Dirty water enters our pool cleaner from below and leaves through this bag's wall, at about 16 m³/h. Shape the strip that forms its sides and top. Two flat ends close it 270 mm apart, and an elastic hem, sewn to its lower edge at z = 40, grips the lid.

Datum: floor, robot's middle; y along travel, z up.

- Two 5 mm wire hoops on the lid hold the bag up, with their top bars centred at y = ±79, z = 196.
- The body's inner shoulders are rounded to 36.5 mm about y = ±61, z = 173.
- The pump motor's screen hangs in the middle, 86 mm wide at z = 67 and 111 mm at z = 98. Keep 58 mm clear each side of the middle above that.

Use as much filter area as this room allows. The owner rinses the bag after each run. 6,000 a year.

A plain box under the motor would waste the space beside it. This strip rises into a lobe over each wire and dips to a saddle at z = 60 under the screen. The developed length is about 725 mm, so with 270 mm width the strip filters through 0.2 m². At 16 m³/h the water passes the felt at only 23 mm/s.

Needle felt, 2 mm thick, holds fine dirt in its depth and can be rinsed. The strip is die-cut flat in one piece, 286 mm wide, so no seam crosses the lobes, and it takes its shape when sewn to the ends. Those two seams take up 8 mm along each edge that meets an end, turned inside the bag; a strip cut 270 mm wide would make the bag 16 mm too short. The model shows the strip as sewn, without that cloth.

Each lobe bends round its wire at 8.5 mm inside radius. Its top then lies about 1.5 mm under the body's shoulder, which backs it up when the water pushes outward. The lobes' inner sides lean by 5°. They widen toward the bottom, where dirt collects, and still clear the screen by nearly 5 mm.

The model, in CadQuery:

```python
"""Filter bag: the strip as sewn, without its seams' allowances."""

import math
import cadquery as cq

BAG_T = 2
FLAP_Y = 79
WIRE_D = 5
WIRE_Y = FLAP_Y
WIRE_TOP = 196
BAG_X = 135  # half length as sewn; the die cuts the strip 286 wide, with 8 more at each end for the seam
BAG_LOW = 40
SADDLE_Z, LOBE_R, LOBE_LEAN = 60, 8.5, 5  # the bag's middle, under the motors; its bends, and the degrees by which its inner sides lean


def slope(degrees):
    return math.tan(math.radians(degrees))


LOBE_Z = WIRE_TOP + WIRE_D / 2 - LOBE_R  # the centre of the bend over each wire
LOBE_SIDE = (LOBE_Z - SADDLE_Z - LOBE_R - BAG_T) / math.cos(math.radians(LOBE_LEAN)) + (2 * LOBE_R + BAG_T) * slope(LOBE_LEAN)


def bag_room(cloth=0.0):
    """The room inside the filter bag, or that much more: a lobe over each wire, and a saddle under the motors."""
    y = WIRE_Y + LOBE_R + cloth
    cos, sin = math.cos(math.radians(LOBE_LEAN)), math.sin(math.radians(LOBE_LEAN))
    lobe_r = LOBE_R + cloth
    bend_r = LOBE_R + BAG_T - cloth
    # the centre of the bend between lobe and saddle
    bend_y = WIRE_Y - (lobe_r + bend_r) * cos - LOBE_SIDE * sin
    bend_z = SADDLE_Z + LOBE_R + BAG_T
    return (
        cq.Workplane("YZ")
        .moveTo(y, BAG_LOW)
        .lineTo(y, LOBE_Z)
        .tangentArcPoint((WIRE_Y - lobe_r * cos, LOBE_Z + lobe_r * sin), relative=False)
        .lineTo(bend_y + bend_r * cos, bend_z - bend_r * sin)
        .tangentArcPoint((bend_y, SADDLE_Z + cloth), relative=False)
        .lineTo(0, SADDLE_Z + cloth)
        .lineTo(0, BAG_LOW)
        .close()
        .extrude(BAG_X, both=True)
        .mirror("XZ", union=True)
    )


bag = bag_room(BAG_T).cut(bag_room())

result = bag
```
